A drone's landing frame has a diagonal strut that would cross the path of the cargo sling. Please design half of a level ring that takes the strut round it.

Datum is the ring's centre. The second half meets yours on the plane x = 0. The strut, 6061 tube of 25 × 4 mm, arrives along +x and ends on the outside of your piece. The joined frame is heat-treated and painted as a whole.

The sling hangs from a point 106 mm above the centre. Its rope is 10 mm thick and must swing 25° any way without touching; beyond that, the 118 kg load leans on the ring and must not chafe. The sling's top ring, 92 mm wide, has to pass through. We build 120 halves a year.

The rope must meet something round and smooth, and the strut must carry on through the ring. So the half ring is the same 6061 tube as the strut, 25 by 4 mm, bent through 180 degrees. It then welds to its neighbours and ages with them.

The centre line has a radius of 80 mm. From 106 mm above, the tube's centre lies at 37 degrees. Half the tube and half the rope take off 7.6 degrees, so the rope touches at 29. The clear opening is 135 mm, enough for the 92 mm ring.

A radius of 3.2 tube diameters is tight for hardened 6061, so the tube is bent in the softer T4 temper and gets its strength in the later heat treatment. Both ends are square on x = 0 for a plain butt joint. Its beads would stand proud just where a rope that swings sideways leans, and would chafe it. So they are filed flush and smooth on the inside and underneath before painting. The welds go right through the 4 mm wall, so that the filed joint keeps its full thickness.

The second butt weld seals the ring, and without a vent the hot air inside would blow through the closing bead. So each half has a 4 mm hole through the outer wall at x = 92.5, y = 0. Weld the ring first; the strut then covers the hole. The strut needs a vent of its own, or the same air would blow through its last bead: its designer is asked for a 4 mm hole, underneath and clear of the welds.

CAD program (build123d, mm):

```python
"""Sling hoop. Two of these, butt-welded at x = 0, take the diagonal round the sling."""

from build123d import *

GEAR_D = 25
GEAR_WALL = 4
HOOP_R = 80
VENT_D = 4  # lets the hot air out as the second butt weld closes the ring; the strut then covers it


def bent_tube(path):
    with BuildPart() as bar:
        with BuildSketch(Plane(path @ 0, z_dir=path % 0)):
            Circle(GEAR_D / 2)
            Circle(GEAR_D / 2 - GEAR_WALL, mode=Mode.SUBTRACT)
        sweep(path=path)
    return bar.part


with BuildLine() as path:
    CenterArc((0, 0), HOOP_R, -90, 180)  # the beads at its ends are filed flush inside and underneath, where the rope leans

with BuildPart() as hoop:
    add(bent_tube(Wire(path.edges())))
    with Locations(Location((HOOP_R, 0, 0), (0, 90, 0))):  # from the tube's middle out, through the outer wall only
        Cylinder(VENT_D / 2, GEAR_D, align=(Align.CENTER, Align.CENTER, Align.MIN), mode=Mode.SUBTRACT)

result = hoop.part
```
